- Carries one robot arm on the side of a square column and sets the lean of the arm's base.
- Datum: the centre of the arm's seat. The seat's normal leans 31° from vertical, away from the column.
- Column: its vertical face lies 53 mm behind the datum and is 100 mm wide. Two vertical T-slots, 25 mm either side of centre, take M8 nuts at any height.
- Arm foot: 107 mm across. Four M5 screws on a 97 mm circle, at 45° to the column's face, reach 11 mm into the seat. A 4 mm dowel, square to the seat, sits 45 mm from the datum, measured parallel to the column's face, on the right as one faces the column.
- Load: 130 N of weight, and a moment of up to 120 N m in any direction for short times.
- Hands touch it during setting up. Indoor use.
- 100 a year.

The part has to turn a vertical face into a seat at 31° without flexing. At 100 a year I mill it from solid 6061. Everything except the holes lies in one side view, so the cutter follows a single contour from both sides of a 100 mm wide block. A cutter that reaches 50 mm deep is about 10 mm thick and leaves a 5 mm radius in the two inner corners. The 14 mm heads of the lower M8 screws, 3 mm from the body, and the arm's foot, 1.3 mm from the flange, would ride up on it. So a square end mill then clears both corners: from below along the underside, and square to the seat in the set-up that drills it. A welded bracket would need its seat machined afterwards anyway.

A 6 mm flange, 98 mm high, lies on the column. Its M8 holes sit 38 mm above and 43 mm below the datum, clear of the body so that a key reaches the heads. At 120 N m the upper pair pulls 120 / 0.09 / 2 = 670 N a screw. With 10 mm from screw to body, that bends the flange at roughly 20 MPa there. The reaction at its lower edge, 19 mm below the body, bends it at up to 1340 × 19 / 600 = 42 MPa. About the vertical the lever is only 75 mm: 120 / 0.075 / 2 = 800 N a screw, and roughly 27 MPa. 6061-T6 yields at some 240 MPa, so 6 mm is enough.

The underside is flat, 33 mm below the datum, which leaves enough metal under the lower seat screws for blind M5 threads 12.5 mm long. The dowel hole is reamed to 3.98 mm for a press fit. Outer edges are broken 0.4 mm for hands.

The model, in build123d:

```python
"""Wedge."""

import math
from collections import namedtuple
from functools import cache
from build123d import *

COLUMN_W = 100
SLOT_PITCH = 50
BASE_X = 103
TILT = 31
WEDGE_FLANGE, WEDGE_TOP, WEDGE_LOW, WEDGE_UNDER, WEDGE_NOSE = 6, 46, -52, -33, 43  # from the middle of the base face
WEDGE_SCREW_Z = (38, -43)
EDGE_BREAK = 0.4  # chamfer on the cut edges that a hand meets
CLEAR = {2: 2.4, 2.5: 2.9, 3: 3.4, 4: 4.5, 5: 5.5, 8: 9, 10: 11}  # ISO 273 medium
PITCH = {2: 0.4, 2.5: 0.45, 3: 0.5, 4: 0.7, 5: 0.8, 6: 1, 8: 1.25, 10: 1.5}
FOOT_BOLT_R = 48.5
DOWEL_Y = 45
DOWN = (0, 0, -1)
Holes = namedtuple("Holes", "spots d depth blind thread pitch sink reamed", defaults=(False, 0, 0, 0, False))


def polar(r, angle, z=0.0):
    return Vector(r * math.cos(math.radians(angle)), r * math.sin(math.radians(angle)), z)


def circle_of(r, z, way, count, first=0):
    return [(polar(r, first + k * 360 / count, z), Vector(way)) for k in range(count)]


def point(place, p):
    return (place * Pos(Vector(p))).position


def way_of(place, way):
    return point(place, way) - place.position


def carried(place, holes):
    return holes._replace(spots=[(point(place, at), way_of(place, way)) for at, way in holes.spots])


def clearance(spots, m, depth, sunk=False):
    return Holes(spots, CLEAR[m], depth, sink=round(2.24 * m, 2) * sunk)


def tapped(spots, m, length, blind=True, pitch=0):
    pitch = pitch or PITCH[m]
    return Holes(spots, m, length + 2 * pitch * blind, blind, length, pitch)


def chamfered(points):
    """The corners of a profile; a third number chamfers that corner."""
    out = []
    for before, here, after in zip(points[-1:] + points[:-1], points, points[1:] + points[:1]):
        size = here[2] if len(here) > 2 else 0
        out += [tuple(round(here[i] + (near[i] - here[i]) * size / math.dist(near[:2], here[:2]), 4) for i in (0, 1)) for near in (before, after)[:1 + bool(size)]]
    return out


def half_section(points, plane=Plane.XZ):
    with BuildSketch(plane) as sketch:
        with BuildLine():
            Polyline(*chamfered(list(points)), close=True)
        make_face()
    return sketch.sketch


def turned(points):
    with BuildPart() as part:
        revolve(half_section(points), Axis.Z)
    return part.part


@cache
def hole_shape(d, depth, blind, thread, pitch, sink):
    core = (d - pitch) / 2
    mouth = [(0, -0.5), (sink / 2, -0.5), (sink / 2, 0), (d / 2, (sink - d) / 2)] if sink else [(0, -0.5), (d / 2, -0.5)]
    if not blind:
        return turned(mouth + [(d / 2, depth + 0.3), (0, depth + 0.3)])
    return turned(mouth + [(d / 2, thread), (core, thread)] * bool(thread) + [(core, depth), (0, depth + 0.6 * core)])


def drill(*patterns):
    """Cuts the hole patterns into the part that is being built."""
    for holes in patterns:
        tool = hole_shape(*holes[1:7])
        with Locations(*[Plane(Vector(at), z_dir=Vector(way)) for at, way in holes.spots]):
            add(tool, mode=Mode.SUBTRACT)


SLOTS = (-SLOT_PITCH / 2, SLOT_PITCH / 2)
WEDGE_BACK = COLUMN_W / 2 - BASE_X


def wedge_side():
    slope, front, edge = math.tan(math.radians(TILT)), WEDGE_BACK + WEDGE_FLANGE, EDGE_BREAK
    return half_section([(WEDGE_BACK, WEDGE_LOW, edge), (front, WEDGE_LOW, edge), (front, WEDGE_UNDER), (WEDGE_NOSE, WEDGE_UNDER, edge),
                         (WEDGE_NOSE, -WEDGE_NOSE * slope, edge), (front, -front * slope), (front, WEDGE_TOP, edge), (WEDGE_BACK, WEDGE_TOP, edge)])


def wedge_holes():
    seat = Rot(0, TILT, 0)
    return [clearance([((WEDGE_BACK, y, z), (1, 0, 0)) for y in SLOTS for z in WEDGE_SCREW_Z], 8, WEDGE_FLANGE),
            carried(seat, tapped(circle_of(FOOT_BOLT_R, 0, DOWN, 4, 45), 5, 12.5)),
            carried(seat, Holes([((0, DOWEL_Y, 0), DOWN)], 3.98, 8, blind=True, reamed=True))]


with BuildPart() as part:
    extrude(wedge_side(), COLUMN_W / 2, both=True)
    chamfer([edge for face in part.faces().filter_by(Axis.Y) for edge in face.edges()], EDGE_BREAK)
    drill(*wedge_holes())

result = part.part
```
